- Shades a UV lamp that treats the water in a culture chamber's pan. Light may go down to the water, but not up or sideways. A steel pan cover further forward stops what leaves to the front.
- It also guards the lamp while other fittings are out.
- Datum: the chamber's stainless back wall, 0.8 mm thick, and the lamp's axis, 48 mm above the floor.
- Lamp: 16 mm across, reaching 78 mm out from the wall and 135 mm long in all. It is changed by drawing it forward.
- A grommet round the lamp, its rim 24 mm across and 2 mm thick, is fitted from the front after the shade.
- Room: the pan's rim passes 14 mm below the axis; a duct's lower edge is 15 mm above it.
- Wiped in place with 70 % ethanol; humid at 37 °C, dry at 180 °C.
- 2,000 a year.

UV light must reach the water and nothing above or beside it, so the shade is an upside-down channel over the lamp. It is laser cut and bent from 0.8 mm 304 stainless, which blocks the light, stands 180 °C and can be welded to the chamber.

The channel is 32 mm wide inside. Its sides end 10 mm below the lamp's axis, 2 mm lower than the lamp itself, so any ray that passes under them already points down. They clear the pan's rim by 4 mm.

The roof's inner face is 12.2 mm above the axis. This lets the grommet's 24 mm rim slide in beneath it, and leaves 2 mm below the duct.

The shade reaches 84 mm from the wall, 6 mm past the lamp's tip, which guards the glass. Its front end is open, so the lamp can be drawn out forward.

Two ears, 20 mm high, turn outward flat against the wall and are spot welded. The roof starts 2.5 mm from the wall, and the grommet's 2 mm rim covers most of that slit.

CAD program (OpenSCAD, mm):

```openscad
// Lamp cover. Shades the UV lamp toward all but the water, and guards it while the duct is out.

$fn = 96;

THIN = 0.8;
half = 16;
low = -10;
high = 12.2;
back = -84;      // the open end, toward the chamber's front; the back wall is at y = 0
front = -2.5;    // the hood's end next to the back wall
flange = 30;    // from the middle to the flange's edge
lap = 20;       // flange's leg along the side wall
eps = 0.01;

// Rectangle to the right of and below the origin, with its corner there rounded
module blunt(across, down, r) {
    hull() {
        translate([r, -r]) circle(r);
        translate([r, -down]) square([across - r, down]);
        translate([0, -down]) square([across, down - r]);
    }
}

// Section of a sheet bent once, its outer corner at the origin; the inside radius is THIN
module bent(across, down) {
    difference() {
        blunt(across, down, 2 * THIN);
        translate([THIN, -THIN]) blunt(across, down, THIN);
    }
}

module cover() {
    for (m = [0, 1]) mirror([m, 0, 0]) {
        // half of the hood
        translate([0, front, 0]) rotate([90, 0, 0])
            linear_extrude(front - back)
                translate([-half - THIN, high + THIN])
                    bent(half + THIN + eps, high + THIN - low);

        // flange
        translate([half, 0, low])
            linear_extrude(-2 * low)
                bent(flange - half, lap);
    }
}

cover();
```
